- Earths a removable steel panel whenever it is in place, with nothing for the crew to connect.
- It hangs under a 3 mm steel ledge. Datum: the ledge's underside and the outer face of the enclosure.
- The ledge has one M4 thread, 17 mm behind the outer face. Its underside is flat from 6 mm behind that face to a slot that starts at 27.9 mm.
- The panel's tongue drops straight down through the slot. It is 80 mm wide, its front face is 31 mm behind the outer face, and it ends 27 mm below the ledge. The wiped face is free of paint.
- The panel is lifted out and lowered back by hand many times over the years.
- Outdoor air, damp, no upkeep.
- 320 a year.

A contact that makes itself has to press on the tongue as the panel drops in, and spring back when it leaves. I use 0.6 mm stainless 301 spring strip, which keeps its force and needs no coating that would insulate it. It is laser-cut, bent and tumbled to take off the burrs.

- **Foot:** it starts 6 mm behind the outer face, where the ledge's inner bend ends, so it lies flat under its screw.
- **Upper leg:** it slopes back from the foot, so the descending tongue pushes it aside gradually.
- **Contact bend:** this lies 22 mm down, 5 mm above the tongue's end. After rounding it stands about 1.7 mm into the tongue's path. The play of the M4 screw in its 4.5 mm hole can take away 0.25 mm, and 1° of error in the upper bend another 0.4 mm, which still leaves about 1 mm to press with. With a reach of only 0.2 mm, some springs would leave the panel unearthed.
- **Lower leg:** it turns away again, so a smooth bend rubs on the tongue and not a cut edge.
- **Width 38 mm:** the whole line of contact stays on the 80 mm tongue.
- **Bends:** the 2.4 mm inner radius is four times the thickness, because hard strip cracks over a tight one.

The part in OpenSCAD (millimetres):

```openscad
// Earthing spring. Hangs under a ledge and wipes the tongue above it

$fn = 96;
eps = 0.01;

CLEAR_4 = 4.5;  // M4 clearance hole
SHEET = 3;
BEND = 2 * SHEET;  // outer radius of a fold
PANEL_FOOT = 28;
WIPER_W = 38;
WIPER_T = 0.6;
WIPER_SCREW_D = 17;

touch = PANEL_FOOT + SHEET + 1.8;  // the contact bend's corner before rounding, 1.8 past the tongue's front face

function heading(a, b) = atan2(b.y - a.y, b.x - a.x);
function left(angle) = [-sin(angle), cos(angle)];

// The line that runs gap to the left of this one, its left turns rounded.
// radius is that of a turn at no gap.
function beside(line, gap, radius, steps = 24) =
    let (
        last = len(line) - 1,
        turns = [for (i = [0 : last - 1]) heading(line[i], line[i + 1])]
    ) [
        line[0] + gap * left(turns[0]),
        for (i = [1 : last - 1])
            let (
                m = left(turns[i - 1]),
                n = left(turns[i]),
                centre = line[i] + (m + n) * (radius / (1 + m * n))
            )
            for (s = [0 : steps])
                centre - (radius - gap) * left(turns[i - 1] + (turns[i] - turns[i - 1]) * s / steps),
        line[last] + gap * left(turns[last - 1])
    ];

// The section of a sheet that lies to the left of the line, with radius inside its folds.
module folded(line, thick, radius) {
    near = beside(line, 0, radius + thick);
    far = beside(line, thick, radius + thick);
    polygon(concat(near, [for (i = [len(far) - 1 : -1 : 0]) far[i]]));
}

module spring() {
    difference() {
        rotate([90, 0, 90])
            linear_extrude(height = WIPER_W, center = true)
                folded([[touch - 5, -42], [touch, -22], [touch - 6, 0], [BEND, 0]], WIPER_T, 4 * WIPER_T);
        translate([0, WIPER_SCREW_D, -WIPER_T - eps])
            cylinder(d = CLEAR_4, h = WIPER_T + 2 * eps);
    }
}

spring();
```
